A 4.6 kg battery has to stay down in a robot that hits kerbs, and the same part carries a circuit board above it. Take the mounting plate's top as z = 0 and the pack's centre as x = y = 0. The pack is 130 mm in x and 260 in y, and its top is at z = 74. Foam needs 2 mm above it and 3 mm at each side. Plugs stand on the pack from y = ±112 outward. The plate has M4 threads at x = ±85, y = ±45, and other units start at x = ±105. The board, 128 x 194 mm, stands on eight standoffs with 4.2 mm shanks at x = ±56, y = ±28 and ±90. Jolts reach 42 m/s², so the pack pushes with 193 N. We need 100 a year, for a dry interior.

One hat-shaped strip does both jobs: laser-cut from 2 mm 5052-H32, which takes tight bends without cracking, and folded four times with 2 mm inner radii. Its legs stand 136 mm apart inside and the top clears the plate by 76 mm, which gives the foam its room on three sides.

It is 200 mm long. That supports the outer standoffs at y = ±90 and stops 12 mm short of the plugs. The feet end at x = ±96, clear of the neighbouring units, with 4.5 mm holes over the plate's threads.

If the pack jumps, the top bends as a wide beam: 193 × 136 / 8 over 200 × 2²/6 = 133 mm³ gives 25 MPa, far below yield. Eight 4.2 mm holes take the standoffs, so the board needs no frame of its own.

The model, in CadQuery:

```python
"""Battery bridge. Holds the battery down and carries the power board."""

import cadquery as cq

BELLY = 134
TUB_T = 4
FLOOR = BELLY + TUB_T
FOAM_ROOM = 2
SOFT_ROOM = 3
BATTERY = (130, 260, 78)
BATTERY_Z = FLOOR + FOAM_ROOM
HEAT_T = 6
WINDOW_X = BATTERY[0] / 2 + SOFT_ROOM  # the pack touches only foam
HEAT_TOP = FLOOR + HEAT_T
BRIDGE_T, BRIDGE_BEND, BRIDGE_X, BRIDGE_FOOT_X, BRIDGE_Y = 2, 2, WINDOW_X + 2, 96, 100
BRIDGE_H = BATTERY_Z + BATTERY[2] + FOAM_ROOM + BRIDGE_T - HEAT_TOP
BRIDGE_SCREWS = [(x, y) for x in (-85, 85) for y in (-45, 45)]
STANDOFF_D = 4.2
BOARD_HOLES = [(x, y) for x in (-56, 56) for y in (-90, -28, 28, 90)]
CLEAR = {3: 3.4, 4: 4.5, 5: 5.5, 6: 6.6, 8: 9}

t, r = BRIDGE_T, BRIDGE_BEND
bridge = (
    cq.Workplane("XZ")
    .moveTo(0, BRIDGE_H)
    .lineTo(BRIDGE_X - r - t, BRIDGE_H)
    .tangentArcPoint((r + t, -r - t))
    .lineTo(BRIDGE_X, t + r)
    .tangentArcPoint((r, -r))
    .lineTo(BRIDGE_FOOT_X, t)
    .lineTo(BRIDGE_FOOT_X, 0)
    .lineTo(BRIDGE_X + r, 0)
    .tangentArcPoint((-r - t, r + t))
    .lineTo(BRIDGE_X - t, BRIDGE_H - t - r)
    .tangentArcPoint((-r, r))
    .lineTo(0, BRIDGE_H - t)
    .mirrorY()
    .extrude(BRIDGE_Y, both=True)
)
bridge = (
    bridge.copyWorkplane(cq.Workplane("XY", origin=(0, 0, BRIDGE_H)))
    .pushPoints(BRIDGE_SCREWS)
    .hole(CLEAR[4])
    .pushPoints(BOARD_HOLES)
    .hole(STANDOFF_D)
)

result = bridge
```
